We need the face of a toy astronaut's helmet: a dark, glossy window through which two lamps, 8 mm either side of the middle, glow when lit.

Take the helmet's centre as datum. The window sits in a round recess of 37.3 mm whose floor is 12.3 mm ahead of it. The floor is 1.6 mm thick and has five slots, each 18° wide and from 16.2 to 18.65 mm radius: four on the diagonals and one straight down. Behind each diagonal slot a ledge at 18.67 mm radius, 18.74 at its rear edge, ends 5.5 mm ahead of the datum. Behind the ledges the space from 16.2 to 19.25 mm radius is free back to the datum plane.

It goes on from the front, by hand, without tools. Children will pick at its rim, and it must stay on under a 90 N pull. The front is the first thing a buyer sees, so no marks there. 100,000 a year.

Smoked polycarbonate, injection moulded: it is clear enough for the lamps and tough enough for snap hooks. The dome is 37 mm across with an even 1.5 mm wall, so it shows no sink marks.

Four hooks on the hidden rim pass the diagonal slots. Each is about 1.2 mm thick and 7 mm long to its barb, and must bend 0.53 mm to pass the slot: 1.5 x 1.2 x 0.53 / 7² = 1.9% strain, once. The barbs have square faces and 0.2 mm of room behind the ledges. At 90 N the four carry about 14 MPa on their faces; the pull is still to be tested.

The hooks narrow toward their tips by 4° a side, because the mould's halves shut on each other there. A plain tab enters the lower slot. It sets which way up the visor goes, and the plastic enters at its tip, so the gate mark stays inside the helmet.

CAD program (CadQuery, mm):

```python
"""Visor. A dome of even wall. Four hooks on its hidden rim snap behind ledges in the helmet"""

import math
import cadquery as cq

SHUT_DRAFT = 4  # on the sides of hooks and tab; at the hooks the mould's halves shut on each other
VISOR_D = 37
VISOR_Y = -14
VISOR_TIP = -24
VISOR_SEAT = -12.3
HOOK_ANGLES = (45, 135, 225, 315)
HOOK_SWEEP = 14
HOOK_Y = -5.3
HOOK_T = 1.1
BARB = 0.6
HOOK_W, HOOK_TIP, TAB_ANGLE = 4.7, HOOK_Y + 2.4, 90  # a plain tab at the chin, as long as the hooks, takes the visor's gate


def dome_middle(tip, x, y):
    """The middle of the arc that leaves the axis squarely at tip and ends at (x, y)."""
    rise = y - tip
    radius = (x**2 + rise**2) / (2 * rise)
    half = math.atan2(rise, x)
    return radius * math.sin(half), tip + radius * (1 - math.cos(half))


def tapered_hook(corners):
    """An outline (radius, y), swept about the visor's axis and narrowing from the visor's rim toward the tip."""
    taper = (
        cq.Workplane("ZX", origin=(VISOR_D / 2, VISOR_SEAT, 0))
        .rect(HOOK_W, 10)
        .extrude(12, taper=SHUT_DRAFT)
    )
    return (
        cq.Workplane("XY")
        .polyline(corners)
        .close()
        .revolve(2 * HOOK_SWEEP, (0, 0, 0), (0, 1, 0))
        .rotate((0, 0, 0), (0, 1, 0), -HOOK_SWEEP)
        .intersect(taper)
    )


r = VISOR_D / 2
visor = (
    cq.Workplane("XY")
    .moveTo(0, VISOR_TIP)
    .threePointArc(dome_middle(VISOR_TIP, r - 0.05, VISOR_Y), (r - 0.05, VISOR_Y))
    .lineTo(r, VISOR_SEAT)
    .lineTo(r - 1.45, VISOR_SEAT)
    .lineTo(r - 1.5, VISOR_Y + 0.5)
    .threePointArc(dome_middle(VISOR_TIP + 1.5, r - 1.5, VISOR_Y + 0.5), (0, VISOR_TIP + 1.5))
    .close()
    .revolve(360, (0, 0, 0), (0, 1, 0))
)

outer, inner = r + 0.08, r - HOOK_T
hook = tapered_hook(
    [
        (inner - 0.15, VISOR_SEAT),
        (r, VISOR_SEAT),
        (outer, HOOK_Y),
        (outer + BARB, HOOK_Y),
        (outer + BARB, HOOK_Y + 0.5),
        (outer - 0.3, HOOK_TIP),
        (inner, HOOK_TIP),
    ]
)
for angle in HOOK_ANGLES:
    visor = visor.union(hook.rotate((0, 0, 0), (0, 1, 0), angle))

tab = tapered_hook([(r - 1.45, VISOR_SEAT), (r, VISOR_SEAT), (r - 0.1, HOOK_TIP), (r - 1.35, HOOK_TIP)])
visor = visor.union(tab.rotate((0, 0, 0), (0, 1, 0), TAB_ANGLE))

result = visor
```
